- Job: one of four posts under a height-adjustable work plate. Each slides in a bush and rides on a ramp.
- Datum: the plate's underside, on the post's axis.
- Plate: 10 mm thick, M6 thread right through, with a 7 mm counterbore 2.5 mm deep from below. A sheet covers the top, so nothing may stand out there.
- Bush: bore 10 mm, length 10 mm. Its top lies 0.5 mm below the datum with the plate down and 16.4 mm below with it up.
- Ramp: 12 mm wide, rising 0.4 mm per mm. The post's lowest point lies 31 mm below the datum.
- Load: 65 N down, at worst all on one post. The ramp then pushes 26 N sideways at the tip, friction aside.
- Clean room, wiped with alcohol.
- 480 a year.

The post has to slide, carry a small load and stand square to the plate. I turn it from 303 stainless, which machines easily and needs no coating that could wear off in the bush.

The shank is 9.94 mm, 0.06 mm under the bush, because four posts fixed in one plate must slide together. Its lower end is a full hemisphere, so it meets the sloping ramp on a smooth surface instead of an edge.

At the top, a flat shoulder 31 mm above the tip sets the height. A 6.99 mm pilot, 2 mm long, centres the post in the counterbore, so the thread only has to clamp. A 4.6 mm relief lets the shoulder pull down fully. The M6 end stops 0.2 mm below the plate's top. Pliers would score the shank that runs in the bush, so the M6 end has a 3 mm hex socket, 3 mm deep, and the post is tightened from above before the sheet goes on. Seen from there, the key turns anticlockwise to tighten.

Strength is no issue. With the plate down, the tip hangs 20.5 mm below the bush: 26 N x 20.5 mm / 96 mm³ = 5.5 MPa.

The part in CadQuery (millimetres):

```python
"""Lift post. z = 0 is its tip, and the plate's underside lies at z = 31; PLATE_Z and POST_TIP are heights above the bench."""

import cadquery as cq

RELIEF = {3: 2.2, 4: 2.9, 6: 4.6, 8: 6}
PLATE_Z = (51.5, 61.5)
POST_D = 10
POST_TIP = 20.5
POST_PLAY, POST_PILOT, POST_SHOULDER, POST_L = 0.06, (7, 2), PLATE_Z[0] - POST_TIP, PLATE_Z[1] - 0.2 - POST_TIP
POST_RELIEF = (POST_SHOULDER + POST_PILOT[1], POST_SHOULDER + POST_PILOT[1] + 1.5)
POST_SOCKET = (3, 3)  # hex socket in the M6 end: across flats, depth


def turned(corners):
    """A body of revolution about z through corners (diameter, z)."""
    return (
        cq.Workplane("XZ")
        .polyline([(diameter / 2, z) for diameter, z in corners])
        .close()
        .revolve(360, (0, 0), (0, 1))
    )


def make_lift_post():
    d, pilot, (step, neck) = POST_D - POST_PLAY, POST_PILOT[0] - 0.01, POST_RELIEF
    post = turned([(0, d / 2), (d, d / 2), (d, POST_SHOULDER), (pilot, POST_SHOULDER), (pilot, step), (RELIEF[6], step), (RELIEF[6], neck), (6, neck), (6, POST_L - 0.7), (RELIEF[6], POST_L), (0, POST_L)])
    across, depth = POST_SOCKET
    socket = cq.Workplane("XY", origin=(0, 0, POST_L - depth)).polygon(6, 2 * across / 3 ** 0.5).extrude(depth)
    return post.union(cq.Workplane("XY", origin=(0, 0, d / 2)).sphere(d / 2)).cut(socket)


result = make_lift_post()
```
